Nitrogen seeps down through a porous strip over wafers at 550 °C to keep powder off a furnace head; this part is the floor of the box that holds the strip, and also shuts the box's two ends. The strip, 303 x 30 x 0.6 mm, lies loose and is pressed down by up to 7 mbar, while the rest of the box is an inverted channel 306 mm long, 32 mm wide and 7 mm high with 0.8 mm walls, which stands on the floor's long edges, its lower corners rounded to 0.8 mm. Centred on the box, the strip must be open to the wafers over 240 mm with as little bare metal beside it as possible; the floor rests on a tray, is held at one end, and at the other slides through an opening 32.4 mm wide and 8 mm high, its upper corners rounded to 0.8 mm, as it heats, and 240 a year are made.

A floor that also closes both ends can be one strip with its ends turned up, which saves two small end plates and their seams. It is laser cut and folded from 0.8 mm 316L, which stands the heat and welds to the channel.

The ends stand 306 mm apart inside, so the channel drops between them, its rounded corners seated in the folds, and they finish level with its top. Outside the piece is 32 mm wide and 7.8 mm high, which leaves 0.2 mm at each side of the sliding opening and above. Square upper corners on the ends would foul the opening's rounded ones by 0.05 mm, so they are rounded to 1 mm, which keeps the full 0.2 mm there too. The channel's own folds are rounded to 1.6 mm outside, so the ends still shut the box.

A single window of 240 x 27 mm bares the porous strip. The rim beside it is only 2.5 mm wide, because no nitrogen flows out there to keep powder off. It is just enough: 0.8 mm for the channel's wall, 0.2 mm of play and 1.5 mm on which the strip lies. The gas presses the strip down with 700 Pa x 0.303 x 0.030 m = 6 N, spread along the whole rim, so thin sheet carries it easily.

The model, in build123d:

```python
"""Inner screen. The plenum's floor and both its ends; the mesh lies on the rim of its window.

The floor's top is z = 0, and the middle of the box lies at y = 23.
"""

from build123d import *

DUCT_L = 240
NOSE_W = 13
SHIELD_PLAY = 0.5
WINDOW_L = DUCT_L
WINDOW_R = 2
THIN, PLENUM_L, SCREEN_RIM = 0.8, 306, 2.5
INNER_PLENUM = (NOSE_W / 2 + SHIELD_PLAY, 39)
PLENUM_H = 7
END_R = 1  # the opening in which an end slides has rounded upper corners


def folded(plane, corners, width, t, radius=None):
    """A strip along a mid-line in the plane, centred on it."""
    with BuildPart() as strip:
        with BuildLine(plane) as path:
            FilletPolyline(corners, radius=radius or 1.5 * t)
        start, second = (plane.from_local_coords(c) for c in corners[:2])
        with BuildSketch(Plane(start, x_dir=plane.z_dir, z_dir=second - start)):
            Rectangle(width, t)
        sweep(path=path.line)
    return strip.part


span = INNER_PLENUM

a, b = span
x = (PLENUM_L + THIN) / 2
with BuildPart() as screen:
    add(folded(Plane.XZ.offset(-(a + b) / 2), [(-x, PLENUM_H), (-x, -THIN / 2), (x, -THIN / 2), (x, PLENUM_H)], b - a, THIN))
    fillet(screen.edges().filter_by(Axis.X).group_by(Axis.Z)[-1], END_R)
    with BuildSketch():
        with Locations((0, (a + b) / 2)):
            RectangleRounded(WINDOW_L, b - a - 2 * SCREEN_RIM, WINDOW_R)
    extrude(amount=-THIN, mode=Mode.SUBTRACT)

result = screen.part
```
